A 660 mm carbon propeller is held to its motor by four M3 button-head screws, and this part lies between their heads and the propeller's hub. The hub is 42 mm across and 7 mm thick, with a 10 mm centre bore and the screws on a 23 mm circle; the heads are 5.7 mm across. Lift reaches 108 N and torque 3.2 N m, and the part turns at up to 4,800 rpm in spray mist. The heads must not dig into the carbon. Yearly need: 800.

Four bare screw heads would press on about 70 mm² of carbon. A round plate under them offers up to 690 mm², roughly ten times as much, and ties the four screws together.

I choose 32 mm diameter. The heads reach 11.5 + 2.85 = 14.35 mm from the centre, so each is supported to its outer edge with 1.65 mm to spare, and the plate stays well inside the 42 mm hub. It is 2 mm thick. The 10 mm centre hole repeats the hub's bore, and the screw holes are 3.4 mm.

Everything lies in one flat outline, so the plate is laser-cut from 5052-H32 sheet in a single operation and anodised against the spray. Its round, symmetrical shape adds no imbalance of its own.

The model, in CadQuery:

```python
"""Propeller plate."""

import cadquery as cq

CLEAR = {3: 3.4, 4: 4.5, 6: 6.4}  # clearance holes for M3, M4 and M6
PROP_PILOT = 10
PROP_PCD = 23
PROP_PLATE_D, PROP_PLATE_T = 32, 2

plate = (
    cq.Workplane("XY")
    .circle(PROP_PLATE_D / 2)
    .circle(PROP_PILOT / 2)
    .extrude(PROP_PLATE_T)
    .faces(">Z")
    .workplane(origin=(0, 0, PROP_PLATE_T))
    .polarArray(PROP_PCD / 2, 45, 360, 4)
    .hole(CLEAR[3])
)

result = plate
```
